Design the wiping frame that keeps coolant and grinding dust from creeping under a sliding plate.

The plate has a closed groove in its underside: 2.5 mm wide, 1.25 deep, with a middle line of 55.3 x 22 mm and corners of 3 mm. It faces a polished steel cover, 1.55 mm from the groove's floor, give or take 0.2. The cover has a window of 43.4 x 16.6 mm, centred on the middle of the slide, which must stay inside the frame over the whole stroke. The plate slides 10.2 mm along its length and back, up to 20 million times, greased, from -10 to 90 °C. Dirt comes from outside the frame; the inside holds air at up to 0.5 bar.

Drag takes away gripping force, so a few newtons is all we can spare. The frame must stay in its groove without help. Quantity: 1,200 a year.

A cord squeezed into 1.55 mm would drag hard and lose contact as heights vary. Thin lips bend instead, so I mould a frame in NBR, already in the groove's shape.

The base is 2.6 mm wide in a 2.5 mm groove and holds by its own press. Its back is tapered to 2.1 mm to find the way in. At 0.8 mm high it stays below the plate's face.

Two lips stand 1.05 mm high, 0.45 mm thick at the root and 0.25 at the tip. The whole is 1.85 mm high, so they bend by 0.3 mm and still touch when the gap is 0.2 larger. Both lean 0.6 mm outward, so they scrape dirt away rather than ride over it. The second lip catches what the first lets by.

The gap at its smallest, 1.35 mm, sets the base's height. A base of 1.1 mm with lips of 0.75 mm would leave only 0.25 mm there for lips 0.45 mm thick at the root, and the rubber would fill 96% of the space between groove and cover. The lips would be squeezed like a cord and drag hard. The base of 0.8 mm leaves them 0.55 mm to fold into, and the rubber fills 81%. The lips stand 0.25 mm inward of the base's middle, which gives them room to fold outward in the groove.

The mould parts at the side of the base, away from the lips.

CAD program (CadQuery, mm):

```python
"""Plate ring. A frame that keeps its groove's shape. The origin lies in the middle of its back, and the lips point down."""

import cadquery as cq

LIP_H, LIP_ROOT, LIP_TIP, LIP_LEAN, LIP_PITCH = 1.05, 0.45, 0.25, 0.6, 1.1
LIP_SHIFT = 0.25  # the lips stand so far inward of the base's middle, for room to fold outward
LIP_BASE_W = 2.6
LIP_BASE_H = 0.8  # low enough to leave the lips 0.55 at the smallest gap
LIP_BACK_W = 2.1
LIP_BACK_H = 0.3
PLATE_RING_L, PLATE_RING_W, PLATE_RING_R = 55.3, 22, 3  # the ring surrounds the cover's window over the whole stroke


def mirrored(corners):
    """A right half, and its image across the upright axis."""
    return corners + [(-x, y) for x, y in reversed(corners)]


def lip_section():
    """A sliding seal: across its base toward the dirt, and from its groove's floor toward the track."""
    first, tip = (LIP_BASE_W - LIP_PITCH - LIP_LEAN - LIP_TIP) / 2 - LIP_BASE_W / 2 - LIP_SHIFT, LIP_BASE_H + LIP_H
    lips = [corner for u in (first, first + LIP_PITCH) for corner in ((u, LIP_BASE_H), (u + LIP_LEAN, tip), (u + LIP_LEAN + LIP_TIP, tip), (u + LIP_ROOT, LIP_BASE_H))]
    return mirrored([(LIP_BASE_W / 2, LIP_BASE_H), (LIP_BASE_W / 2, LIP_BACK_H), (LIP_BACK_W / 2, 0)]) + lips


straight_l, straight_w = PLATE_RING_L - 2 * PLATE_RING_R, PLATE_RING_W - 2 * PLATE_RING_R
path = (
    cq.Workplane("XY")
    .moveTo(PLATE_RING_L / 2, -straight_w / 2)
    .vLine(straight_w)
    .tangentArcPoint((-PLATE_RING_R, PLATE_RING_R))
    .hLine(-straight_l)
    .tangentArcPoint((-PLATE_RING_R, -PLATE_RING_R))
    .vLine(-straight_w)
    .tangentArcPoint((PLATE_RING_R, -PLATE_RING_R))
    .hLine(straight_l)
    .tangentArcPoint((PLATE_RING_R, PLATE_RING_R))
    .close()
)

# the section's x axis points outward, and its y axis down
section_plane = cq.Plane(origin=(PLATE_RING_L / 2, -straight_w / 2, 0), xDir=(1, 0, 0), normal=(0, 1, 0))
result = cq.Workplane(section_plane).polyline(lip_section()).close().sweep(path)
```
